- Job: turns a servo's rotation into the sideways travel of a steering rack, on a 370 kg driverless vehicle.
- Rack: round bar, 20 mm diameter, module 1.5, 20 degree teeth. Its axis lies 22 mm from the pinion's axis, and its pitch line 8.5 mm from its own axis. Travel is ±37 mm.
- Datum: the rack's centre height, z = 0, along the pinion's axis.
- Bearings: a 6001 from z −22 to −14, and a 6201 from 17 to 27. The gear goes in from above, through the upper bearing's 32 mm seat.
- Above, a universal joint with a 12 mm bore begins at z 39. A 4 mm cross pin holds it at z 47.
- Below, a 6 mm magnet for an angle sensor sits on the shaft's end at z −26.
- Rack force: 1,050 N continuous, 3,000 N peak.

The pitch radius follows from the axes: 22 − 8.5 = 13.5 mm, which is 18 teeth of module 1.5. The tip circle is then 30 mm and passes the 32 mm bearing seat, so gear and shaft can be one piece.

On the round rack, the teeth meet over only about 10.5 mm at the pitch line. At peak force the root stress is 3,000 / (10.5 × 1.5 × 0.31) = 614 MPa, so I use 42CrMo4 and harden the teeth. A face 20 mm wide covers the rack's full tooth width at every depth.

Both bearing seats are ground to 12.01 mm for a light press fit. Shoulders of 18 and 19 mm locate the inner rings. The upper seat runs on to z 57 and enters the joint. The 4 mm cross hole is reamed for the pin. At 40 N m, the 12 mm shaft sees about 166 MPa there.

The part in CadQuery (millimetres):

```python
"""Steering pinion."""

import math
import cadquery as cq

SIDES = (-1, 1)
BEARINGS = {"6201": (12, 32, 10, 18.4)}
STEER_MODULE, STEER_TEETH = 1.5, 18
HOUSING_H = 60
PILOT_H = 3
CROSS_PIN_Z = 47
GEAR_W = 20
BACKLASH = 0.12


def teeth(module, count, width, backlash=BACKLASH):
    """A 20 degree involute wheel with a tooth on +x."""
    pitch = module * count / 2
    base = pitch * math.cos(math.radians(20))
    root, tip = pitch - 1.25 * module, pitch + module
    foot = max(root, base)
    middle = (foot + tip) / 2

    def involute(r):
        return math.sqrt(max(r / base, 1) ** 2 - 1) - math.acos(min(base / r, 1))

    def point(r, k, side):
        half = (math.pi * module / 2 - backlash) / (2 * pitch) + involute(pitch) - involute(r)
        angle = 2 * math.pi * k / count + side * half
        return r * math.cos(angle), r * math.sin(angle)

    low_side, high_side = SIDES
    wheel = cq.Workplane("XY", origin=(0, 0, -width / 2)).moveTo(*point(root, -1, high_side))
    for k in range(count):
        wheel = wheel.lineTo(*point(root, k, low_side))
        if foot > root:
            wheel = wheel.lineTo(*point(foot, k, low_side))
        wheel = (
            wheel.threePointArc(point(middle, k, low_side), point(tip, k, low_side))
            .lineTo(*point(tip, k, high_side))
            .threePointArc(point(middle, k, high_side), point(foot, k, high_side))
        )
        if foot > root:
            wheel = wheel.lineTo(*point(root, k, high_side))
    return wheel.close().extrude(width)


LOW_BEARING_Z = -22
TOP_BEARING_Z = HOUSING_H / 2 - PILOT_H - BEARINGS["6201"][2]

low, end, seat = LOW_BEARING_Z, CROSS_PIN_Z + 10, 12.01 / 2  # m5

shaft = (
    cq.Workplane("XZ")
    .polyline([
        (0, low - 4), (5.5, low - 4), (seat, low - 3.5), (seat, low + 8),
        (9, low + 8), (9, 0), (9.5, 0), (9.5, TOP_BEARING_Z),
        (seat, TOP_BEARING_Z), (seat, end - 0.5), (5.5, end), (0, end),
    ])
    .close()
    .revolve(360, (0, 0, 0), (0, 1, 0))
)
cross_pin = cq.Workplane("YZ").center(0, CROSS_PIN_Z).circle(4 / 2).extrude(10, both=True)

pinion = shaft.union(teeth(STEER_MODULE, STEER_TEETH, GEAR_W)).cut(cross_pin)

result = pinion
```
